A rivet gun's fixed aluminium handle needs a comfortable cover that stays on under 400 N of hand force and stops the hand from sliding up toward the head. Measure from the middle of the handle's free end, with x toward the moving handle. The handle is 17 mm thick. Its edges lie at x = -2.5 and 2.5 at the end, -0.5 and 10.6 at 48 mm up, 0.6 and 12.9 at 83 mm, and -5.2 and 15.5 at 125 mm. Barbs 0.7 mm high stand 24, 32 and 40 mm up.

The cover also carries the hinge of a wire latch. The 1.8 mm wire's two ends point at each other along an axis at x = 8.7, 3.5 mm beyond the handle's end, and the latch should stay where it is put. It pulls with about 7 N. Hands are oily, and the tool works outdoors. Make 50,000 a year.

Oil and grip point to NBR rubber, injection moulded over a long core. Along a line slanted 3° to the handle, each section is smaller than the one above, so the core draws out straight. The hollow is 0.3 mm smaller a side than the handle. The stretched rubber closes behind the barbs, so no glue is needed. Plain NBR cracks in outdoor ozone where it stays stretched, as it does here and round the latch's wire, so the compound must be an NBR/PVC blend, which resists both ozone and oil.

The sleeve is 23 mm thick, which leaves about 3 mm over the handle's sides. At the top a guard flares about 12 mm outward to stop the hand. Three grooves, 1.8 mm wide, lighten it and leave ribs, tied by a 5 mm web on the parting plane.

At the lower end a lug 6 mm thick reaches toward the other handle. Its cross hole is 1.6 mm for the 1.8 mm wire, so the rubber grips the latch and friction holds it at any angle.

The model, in CadQuery:

```python
"""Body grip.

The middle of the handle's free end is at (0.8, -228, 0); x points toward the moving handle, and y along the handle toward the head.
In the comments, up is +z, through the handle's thickness.
"""

import cadquery as cq
from math import cos, radians, sin, tan

DRAFT = 1.5
HANDLE_T = 17
HANDLE = [(-14.5, -34, 100), (1.8, -145, 100), (-1.7, -228, 2), (3.3, -228, 2), (11.6, -180, 150), (16.3, -103, 40), (15.4, -76, 80)]
GRIP_T = 23
BODY_SQUEEZE = 0.3
GRIP_SLANT, CREST_SLANT, END_SLANT = 17, 5, 26
BODY_SLEEVE = [(-101.5, 20.2, -6), (-120, 20.8, -3.6), (-139, 21.2, -1.6), (-158, 20.4, -1.3), (-177, 18.3, -3.1), (-196, 14.2, -5.8), (-215, 9.4, -8.7), (-233, 4.8, -9.5)]
BODY_GUARD = [(-102.5, 18.5, -6.5), (-134.5, 19, -15.3), (-148, 16, -2.2), (-157, 15.5, 0)]  # top, crest, knee, foot
BODY_ROUND = 6
GROOVES, GROOVE_FIRST, GROOVE_PITCH, GROOVE_W, GROOVE_DEPTH, GUARD_WEB = 3, 4.5, 7, 1.8, 2.2, 5
LUG, LUG_T = [(6.5, -213), (9.3, -223, 15), (14.3, -229.5, 4), (14.3, -236.2, 3), (-5.5, -236.2)], 6
LATCH_AT = (9.5, -231.5)
LATCH_HOLE = 1.6


def outline(corners):
    """A face through the corners, rounded at those that have a radius."""
    face = cq.Face.makeFromWires(cq.Wire.makePolygon([cq.Vector(*c[:2]) for c in corners], close=True))
    for x, y, radius in (c for c in corners if len(c) > 2):
        corner = min(face.Vertices(), key=lambda v: (v.Center() - cq.Vector(x, y)).Length)
        face = face.fillet2D(radius, [corner])
    return face


def raised(face, height, taper):
    """The face extruded upwards."""
    return cq.Workplane(obj=cq.Solid.extrudeLinear(face, cq.Vector(0, 0, height), taper))


def across(row, slant):
    """The upright plane through a row: x runs from the inner edge to the outer, y is up."""
    y, inner, outer = row
    way = cq.Vector(-cos(radians(slant)), -sin(radians(slant)), 0)
    return cq.Plane(cq.Vector(inner, y, 0), way, way.cross(cq.Vector(0, 0, 1)))


def grip_section(row, slant, inner, outer, lean=0):
    """The upper half of a section; inner and outer are (height, radius) of its corners."""
    width, draft = (row[1] - row[2]) / cos(radians(slant)), tan(radians(DRAFT))
    face = outline([(0, 0), (width, 0), (width - outer[0] * draft, *outer), (inner[0] * draft, *inner)])
    place = cq.Location(across(row, slant)) * cq.Location(cq.Vector(0, 0, 0), cq.Vector(1, 0, 0), lean)
    return face.moved(place).outerWire()


def rim(body, plane):
    """The edges in that plane, without those on the parting."""
    return body.edges().filter(
        lambda e: abs(plane.toLocalCoords(e.positionAt(0.5)).z) < 0.01 and e.positionAt(0.5).z > 0.1
    )


def grip_half(sleeve, guard, outer_r):
    """The upper half of a grip's outside: a sleeve with a round end, and a flared, grooved guard."""
    h, last = GRIP_T / 2, len(sleeve) - 1
    mouth = across(sleeve[0], GRIP_SLANT)

    flare = cq.Workplane(obj=cq.Solid.makeLoft([
        grip_section(guard[0], GRIP_SLANT, (h - 0.6, 2), (h + 1.6, outer_r + 0.5), -2),
        grip_section(guard[1], CREST_SLANT, (h - 0.5, 2), (h + 6, outer_r + 3)),
        grip_section(guard[2], CREST_SLANT, (h - 3.5, 2), (h - 1, outer_r - 2)),
        grip_section(guard[3], CREST_SLANT, (h - 4, 2), (h - 2, outer_r - 2)),
    ], True)).clean()
    for row, radius in ((guard[1], 3), (guard[2], 8)):
        flare = rim(flare, across(row, CREST_SLANT)).fillet(radius)
    for k in range(GROOVES):
        origin = mouth.origin - mouth.zDir * (GROOVE_FIRST + k * GROOVE_PITCH) - cq.Vector(0, 0, 1)
        groove = (
            cq.Workplane(cq.Plane(origin, mouth.xDir, cq.Vector(0, 0, 1)))
            .rect(100, GROOVE_W)
            .extrude(2 * h, taper=-2)
        )
        flare = flare.cut(groove)

    grip = cq.Workplane(obj=cq.Solid.makeLoft([
        grip_section(row, END_SLANT if k == last else GRIP_SLANT, (h, 1.5 + 2.7 * k / last), (h, outer_r))
        for k, row in enumerate(sleeve)
    ])).clean()
    grip = rim(grip, mouth).fillet(1)
    grip = rim(grip, across(sleeve[-1], END_SLANT)).fillet(3.8)
    for rib in flare.solids().vals():
        grip = grip.union(
            cq.Workplane(obj=rib)
            .faces().filter(lambda f: abs(f.normalAt().dot(mouth.zDir)) > 0.99)
            .edges().filter(lambda e: e.positionAt(0.5).z > 0.1)
            .fillet(0.8)
        )

    # A web on the parting ties the ribs together
    top, crest = [(outer + GROOVE_DEPTH, y - (inner - outer) * tan(radians(slant)) - drop)
                  for (y, inner, outer), slant, drop in zip(guard, (GRIP_SLANT, CREST_SLANT), (1.5, 0))]
    web = outline([top, crest, (guard[2][1], crest[1]), (guard[2][1], top[1])])
    return grip.union(raised(web, GUARD_WEB / 2, DRAFT))


def body_grip_form():
    latch = cq.Workplane("XY").moveTo(*LATCH_AT).circle(LATCH_HOLE / 2).extrude(LUG_T, both=True)
    return (
        grip_half(BODY_SLEEVE, BODY_GUARD, BODY_ROUND)
        .union(raised(outline(LUG[::-1]), LUG_T / 2, 3))
        .mirror("XY", union=True)
        .cut(latch)
    )


def body_grip_core():
    # The grip's hollow, a little smaller than the handle
    handle = outline([HANDLE[0][:2], *HANDLE[1:-1], HANDLE[-1][:2]])
    hollow = handle.outerWire().offset2D(-BODY_SQUEEZE)[0].moved(cq.Location(cq.Vector(0, -BODY_SQUEEZE, 0)))
    return raised(cq.Face.makeFromWires(hollow), HANDLE_T / 2 - BODY_SQUEEZE, DRAFT).mirror("XY", union=True)


result = body_grip_form().cut(body_grip_core())
```
